Our football table needs a playing surface that sends a stopped ball back towards the figures and keeps spilt drinks off the wood.

The space is 1,336 x 690 mm between upright walls, over a flat board. Wooden packing will be cut to fit under whatever shape you choose. Measure from the centre of the field.

Figures hang from rods across it, and their toes swing past 4 mm above the level surface. At y ±425 and nearer the middle, feet can come within 38 mm of the side walls. At y ±595, the keeper's feet stay within 110 mm of the centre line. The goals, 200 mm wide, are in the middle of the short walls and need a level threshold. There the wall, 15 mm thick, is cut down to the board's top, in a notch 210 mm wide with 7 mm radii in its lower corners.

Balls are 35 mm across and weigh 17 g. The surface is wiped with a damp cloth. Make 2,000 a year.

A flat cloth would leave balls lying against the walls and let drinks through, so I use one 2 mm PVC sheet, vacuum formed with its slopes and trimmed. The deepest draw is only 9 mm, which suits a simple tool.

Along the sides it rises 4 mm over the last 55 mm, about 4 degrees. Where the outer feet come closest, 38 mm from the wall, it has risen 1.2 mm, so toes still pass.

The corners rise 9 mm over 250 mm in both directions, about 2 degrees. These slopes begin 95 mm from the centre line, so the goal threshold is level to within 0.2 mm and the keeper's feet stay clear. They also begin 418 mm from mid-length, just before the rods at 425.

The sheet stops 1 mm short of the walls all round. That gap is for a bead of caulk, which closes the edge against spills wherever a wall stands.

In the goals the sheet has no wall to be caulked to. A plain straight edge would leave 16 mm of wood bare there, as far as the back of the cut-down wall. So the sheet has a level tongue at each goal, 196 mm wide and 16 mm long, which covers that wood and lies flat between the notch's rounded corners. Caulk fills those corners along the tongue's sides, and a thin bead goes under its back edge, where spills run off.

The model, in FreeCAD:

```python
"""Field skin."""

import FreeCAD as App
import Part
from FreeCAD import Vector

SIDE_T = 22
OUTER = 367
INNER = OUTER - SIDE_T
GOAL_LINE = 668
SKIN_T, SKIN_GAP = 2, 1  # the gap to the walls is caulked
BANK_W, BANK_H, CORNER_W, CORNER_H = 55, 4, 250, 9  # raised sides and corners roll the ball back within reach
THIN, GOAL_NOTCH, CORNER_R = 15, 210, 7  # the cut-down wall in each goal: its thickness, and its notch's width and corners

ORIGIN = Vector(0, 0, 0)
X, Y = Vector(1, 0, 0), Vector(0, 1, 0)


def upright_face(along, points):
    """A face that stands on the given axis, from (distance along it, height) points."""
    corners = [Vector(along.x * d, along.y * d, z) for d, z in points]
    return Part.Face(Part.makePolygon(corners + corners[:1]))


def slope_profile(along, length, margin):
    """The outline under a slope that rises to CORNER_H at length, cut off at length + margin."""
    end, bottom = length + margin, -2 * CORNER_H
    return upright_face(along, [
        (0, bottom),
        (end, bottom),
        (end, CORNER_H * (1 + margin / CORNER_W)),
        (0, CORNER_H * (1 - length / CORNER_W)),
    ])


def hipped(margin):
    """What is left of a slab under the two slopes that rise into the field's corner."""
    along_x = slope_profile(X, INNER, margin).extrude(Vector(0, GOAL_LINE + margin, 0))
    along_y = slope_profile(Y, GOAL_LINE, margin).extrude(Vector(INNER + margin, 0, 0))
    return along_x.common(along_y)


def field_relief(margin):
    """A slab whose top is level at z = 0, and rises along both sides and into the corners."""
    side, bottom = INNER + margin, -2 * CORNER_H
    profile = upright_face(X, [
        (0, bottom),
        (side, bottom),
        (side, BANK_H * (1 + margin / BANK_W)),
        (INNER - BANK_W, 0),
        (0, 0),
    ])
    relief = profile.extrude(Vector(0, GOAL_LINE + margin, 0))
    relief = relief.fuse(hipped(margin)).removeSplitter()
    for normal in (X, Y):
        relief = relief.fuse(relief.mirror(ORIGIN, normal)).removeSplitter()
    return relief


def make_skin():
    relief = field_relief(-SKIN_GAP)
    skin = relief.translated(Vector(0, 0, SKIN_T)).cut(relief)
    width, depth = GOAL_NOTCH - 2 * CORNER_R, THIN + SKIN_GAP
    for way in (-1, 1):  # a tongue over each goal's threshold, between the notch's rounded corners
        middle = way * (GOAL_LINE + (THIN - SKIN_GAP) / 2)
        tongue = Part.makeBox(width, depth, SKIN_T, Vector(-width / 2, middle - depth / 2, 0))
        skin = skin.fuse(tongue)
    return skin.removeSplitter()


result = make_skin()
Part.show(result)
```
